- The upper run of a rubber track would sag between its end wheels, 930 mm apart. This part carries it midway.
- Datum: the flat steel seat on top of the track frame, at the track's middle.
- The track's steel-cored horns hang down in two rows, 60 mm apart along the track. On a taut track their tips are 32 mm above the seat, and cover 17 to 27 mm on each side of the centreline.
- The horns slide past at up to 0.6 m/s, both ways.
- Load: about 60 N of track, plus slapping.
- The seat is 137 mm wide and runs 285 mm each way. Toward the sprocket, a welded rib 9.5 mm high lies on it from 225 mm on, from the hull side to 18 mm short of the centreline. It has two 6.6 mm holes on the centreline, 90 mm each way from the middle.
- Mud, grit and water; no lubrication.
- The owner's fitter replaces it when it is worn.
- Yearly need: 300.

A wheel here would need bearings in the mud for a load of only 60 N. A plain HDPE block slides without grease, does not rust and costs little to replace.

It is sawn from strip, 63.5 mm wide and 31.75 mm high. The top lies just under the horn tips, so it touches only when the track sags. The width covers both rows with almost 5 mm to spare on each side.

The top is 262 mm long, so at least four pairs of horns are always over it. Both ends slope at 40° to the seat, because horns arrive from either direction and would catch on a square edge.

Two countersunk M6 screws hold it. Their heads are 13.4 mm across and lie between the rows, so the horns wear their grooves beside the heads and never reach them.

The model, in OpenSCAD:

```openscad
// Track guide.

$fn = 96;

SCREW = 6;
CLEAR = 6.6;
SUNK = 2.24;  // head of an ISO 10642 screw, in diameters
GUIDE_W = 63.5;
GUIDE_H = 31.75;
GUIDE_L = 300;
GUIDE_RAMP = 50;
GUIDE_SCREW_Y = [-90, 90];
eps = 0.01;

module countersinks(points, size, top, depth) {
    sink = SUNK * size / 2;
    for (p = points)
        translate([p[0], p[1], top]) {
            translate([0, 0, -depth - eps])
                cylinder(h = depth + 2 * eps, d = CLEAR);
            // 90 degree head
            translate([0, 0, -sink])
                cylinder(h = sink + eps, r1 = 0, r2 = sink + eps);
        }
}

// x along the tracks, y up, normal to the right
module across(width) {
    rotate([90, 0, 90])
        linear_extrude(width, center = true)
            children();
}

run = GUIDE_H / 2 * tan(GUIDE_RAMP);
points = [
    [-GUIDE_L / 2 - run, 0],
    [GUIDE_L / 2 + run, 0],
    [GUIDE_L / 2 - run, GUIDE_H],
    [-GUIDE_L / 2 + run, GUIDE_H]
];

difference() {
    across(GUIDE_W) polygon(points);
    countersinks([for (y = GUIDE_SCREW_Y) [0, y]], SCREW, GUIDE_H, GUIDE_H);
}
```
